On each side of a transport robot, a red acrylic disc, 68 mm in diameter and 3 mm thick, is fixed to a flat painted steel panel as a badge. It needs a frame that hides its cut edge and protects it. The disc's centre is 88 mm above the floor, and the panel is flat for at least 60 mm all round it.

People and trolleys brush past, so nothing may catch, and the frame may stand no more than 7 mm off the panel. There is no load beyond such knocks. The panel is taken off for service, and its back must stay free of fixings. Fifty frames a year.

With the panel's back to be kept free, the frame is bonded on, so it needs a broad flat foot and no holes. A ring of 86 mm outside and 68.4 mm inside gives 2,100 mm² for the adhesive and 0.2 mm of play round the disc.

It is 3 mm high, level with the disc, so neither stands up to be caught. The outer edge has a 1.5 mm chamfer that lets a sleeve or trolley slide over it; the inner edge has 0.5 mm.

I turn it from 6061 aluminium tube and part it off, which wastes little metal and leaves an even face all round. It is left bare, since paint would chip on such an exposed edge.

The model, in CadQuery:

```python
"""Badge bezel."""

import cadquery as cq

LEAD_IN = 0.5
BADGE_D = 86
BADGE_LENS_D = 68
BADGE_H = 3

bezel = (
    cq.Workplane("XY")
    .circle(BADGE_D / 2)
    .circle((BADGE_LENS_D + 0.4) / 2)
    .extrude(BADGE_H)
    .faces(">Z")
    .edges(cq.selectors.RadiusNthSelector(-1))
    .chamfer(1.5)
    .faces(">Z")
    .edges(cq.selectors.RadiusNthSelector(0))
    .chamfer(LEAD_IN)
)

result = bezel
```
